Three of these hang a 28 kg box on the top edge of a bus duct; we need 1,500 a year. The fitter lets go before anything is clamped, so the box must not slide off. Proof load is four times the weight, 367 N each.

Datums are the seat on the box and the lower box screw.

- Box screws: M5, from inside the box, at heights 0 and 25.4 mm.
- Duct: top edge at height 44. Its flange, 13 to 15 mm deep, is drawn against your part; behind it 20 mm of height is free.
- Live stabs reach 49 mm past the seat. Your part must lead and guard them.
- Clamp jaw, moving vertically: two legs 2.28 × 32 mm, 25.4 over their outsides, centred 30 mm from the seat. Between them runs an M6 screw, whose nut has a 7.9 mm pilot and is welded on top of your part.
- One hanger carries a 4 mm high earth blade, on 3 mm rivets 44 and 57 mm out. The blade's teeth rest on the duct, so this hanger's box screws sit 4 mm higher, and the duct's edge is at height 40 from them.

Carrying the box and keeping it on the duct are both done by one bent strip: a foot on the box, an arm over the duct and a turned-down end. That end drops 17 mm below the arm, behind the flange, so the box cannot slide off. The arm reaches 68 mm from the seat, 19 mm past the stabs.

I use 3.04 mm S355, laser cut, bent and, once the clamp nut is welded on, zinc plated. With 367 N at the outer edge of a 15 mm flange, the foot bends by 367 × 16.5 = 6,060 Nmm. At the upper box screw a 5 mm hole leaves (35 − 5) × 3.04² / 6 = 46.2 mm³, so the stress is 131 MPa. The tilting load on the clamp is extra.

The jaw slots are 32.6 mm long, 0.3 mm clear at each end. A width of 35 mm leaves 4.4 mm of steel outside each slot. An 8 mm hole centres the nut's pilot.

The foot is tapped M5 for the box screws. It also has two further M5 holes and a corner notch. The row stops at the upper box screw: one more hole, at height 38.1 mm, would end only 0.3 mm from the bend, and bending would pull it out of round. No box screw needs it.

The model, in build123d:

```python
"""Hook hanger. X is height, with the lower box screw at x = 71; Z points away from the box, with the seat at z = 3.04."""

from build123d import *

LINK = 2.28
PLATE = 3.04
LENGTH = 552
HANGER_W = 35
ARM, REACH, HOOK = 118, 71, 20
BLADE_RIVETS = [(0, 47), (0, 60)]
HOLE_PITCH, HANGER_SCREWS = 12.7, (71, 96.4)
JAW_W = 25.4
JAW_L = 32
JAW_AT = 33


def bent(plane, points, t, radius=None):
    """Section of a bent strip: the points follow one face, and the metal lies to their left."""
    points = [Vector(p) for p in points]
    radii = radius if isinstance(radius, list) else [radius or t] * (len(points) - 2)
    lefts = [Vector(a.Y - b.Y, b.X - a.X).normalized() for a, b in zip(points, points[1:])]
    with BuildSketch(plane) as section:
        with BuildLine():
            for depth in (0, t):
                here = points[0] + lefts[0] * depth
                for corner, r, a, b in zip(points[1:], radii, lefts, lefts[1:]):
                    reach = r + t if a.cross(b).Z > 0 else -r
                    centre = corner + (a + b) * reach / (1 + a.dot(b))
                    arc = [centre + way * (depth - reach) for way in (a, (a + b).normalized(), b)]
                    Line(here, arc[0])
                    here = ThreePointArc(*arc) @ 1
                Line(here, points[-1] + lefts[-1] * depth)
            for end in (0, -1):
                Line(points[end], points[end] + lefts[end] * t)
        make_face()
    return section.sketch


def holes(places, d, plane=Plane.XY, depth=LENGTH):
    with Locations(plane), Locations(*places):
        Hole(d / 2, depth)


def clamp_openings(play=0):
    holes([(0, JAW_AT)], 8 + play, Plane.YZ)
    with Locations((ARM, 0, JAW_AT)), GridLocations(0, JAW_W - LINK, 1, 2):
        Box(4 * PLATE, PLATE + play, JAW_L + 0.6 + play, mode=Mode.SUBTRACT)


def hanger(steps, tip):
    """An angle with a row of tapped holes in its foot, and slots for the clamp jaw in its arm."""
    row = [(HANGER_SCREWS[0] + n * HOLE_PITCH, 0) for n in steps]
    with BuildPart() as angle:
        extrude(bent(Plane.XZ, [(row[0][0] - HOLE_PITCH / 2, PLATE), (ARM, PLATE), (ARM, REACH), *tip], PLATE), HANGER_W / 2, both=True)
        holes(row, 5, depth=2 * PLATE)
        clamp_openings()
    return angle.part


with BuildPart() as hook:
    add(hanger((-2, -1, 0, 2), [(ARM - HOOK, REACH)]))  # a hole at step 3 would be pulled out of round by the bend
    holes(BLADE_RIVETS, 3.2, Plane.YZ)
    with Locations((HANGER_SCREWS[0] - 2.5 * HOLE_PITCH, -HANGER_W / 2)):  # notch
        Box(26, 10, 4 * PLATE, mode=Mode.SUBTRACT)

result = hook.part
```
